- Datum: the body's rear face is x = 0, with +x away from it. y = 0 is the centre line and z = 0 the table's work face.
- Job: hold the rear stop bolt of an air slide behind the end of its table.
- Body: covers z = 13.5 to 32. M4 threads at y = 0 and -20, z = 18 and 27.
- Bolt: M8 x 1 along x, at y = -21.5, z = 7, with a lock nut behind.
- Soft tip on the bolt: 6.5 mm across, 3 thick. At zero adjustment its base lies at x = 2, and it must be free to bulge.
- Switch grooves open in the rear face from y = 17.5 outward. Keep them free.
- Room: y = -32 at the outside, z = 0 to 32.
- Load: 460 N rearward on the bolt.
- 3,000 a year, indoors.

The bolt lies below the body, so the bracket is a plate on the rear face with a leg that hangs down. The plate is 8 mm thick and ends at y = 4.5, well short of the switch grooves.

The leg is 13 mm wide and steps back by 2 mm. The whole soft tip then stands free in front of it, and 6 mm of thickness is left for the thread. The blow bends the leg at the body's edge: 460 × 6.5 / (13 × 6² / 6) = 38 MPa. That is low for 6061-T6. A 3.5 mm radius eases the inner corner.

The same blow tips the plate about its top edge. If one lower screw took it all, it would carry 460 × 24.8 / 13.8 = 830 N, which an M4 can hold. The heads are sunk 4.2 mm, just below the surface.

Two set-ups from flat bar make the shape. It is then anodised.

CAD program (CadQuery, mm):

```python
"""Rear bracket."""

import cadquery as cq

WIDTH = 50
CLEARANCE = {2.5: 2.9, 3: 3.4, 4: 4.5}  # ISO 273, medium
COUNTERBORE = {3: 6, 4: 7.5}
EDGE = 0.2
BODY_L = 70
BODY_EDGE_Z = 13.5
TABLE_L = 71
TABLE_GAP = 2  # the closed table's front end stands this far ahead of the body's
TABLE_CHAMFER = 2.5
SET_BACK = 0.5  # the bracket stays this far inside the table's work face
BLOCK_M = 4
BRACKET_T, BRACKET_OUT_Y, BRACKET_IN_Y, BRACKET_TOP = 8, -28, 4.5, 31.8
BRACKET_LEG_W, BRACKET_R = 13, 3.5
BRACKET_SCREWS = [(y, z) for y in (0, -20) for z in (18, 27)]
BRACKET_SINK = 4.2
BOLT_M = 8
BOLT_Z = 7
REAR_BOLT_Y = BRACKET_OUT_Y + BRACKET_LEG_W / 2
TIP_T = 3
REAR_STOP_X = TABLE_L - TABLE_GAP
BRACKET_RELIEF = REAR_STOP_X + TIP_T - BODY_L  # the leg steps back, so that the whole tip stands free to bulge


def bracket_outline():
    leg_y = BRACKET_OUT_Y + BRACKET_LEG_W
    return (
        cq.Workplane("YZ")
        .moveTo(BRACKET_OUT_Y + TABLE_CHAMFER, SET_BACK)
        .lineTo(leg_y, SET_BACK)
        .lineTo(leg_y, BODY_EDGE_Z - BRACKET_R)
        .tangentArcPoint((BRACKET_R, BRACKET_R))
        .lineTo(BRACKET_IN_Y, BODY_EDGE_Z)
        .lineTo(BRACKET_IN_Y, BRACKET_TOP)
        .lineTo(BRACKET_OUT_Y, BRACKET_TOP)
        .lineTo(BRACKET_OUT_Y, SET_BACK + TABLE_CHAMFER)
        .close()
    )


relief = (
    cq.Workplane("XY", origin=(0, -WIDTH, 0))
    .box(BRACKET_RELIEF, WIDTH, BODY_EDGE_Z, centered=False)
)

bracket = (
    bracket_outline()
    .extrude(BRACKET_T)
    .faces("<X or >X").edges().chamfer(EDGE)
    .cut(relief)
    .copyWorkplane(cq.Workplane("YZ", origin=(BRACKET_T, 0, 0)))
    .pushPoints(BRACKET_SCREWS)
    .cboreHole(CLEARANCE[BLOCK_M], COUNTERBORE[BLOCK_M], BRACKET_SINK)
    .copyWorkplane(cq.Workplane("YZ", origin=(BRACKET_T, 0, 0)))
    .pushPoints([(REAR_BOLT_Y, BOLT_Z)])
    .cskHole(BOLT_M, BOLT_M + 2 * EDGE, 90)
)

result = bracket
```
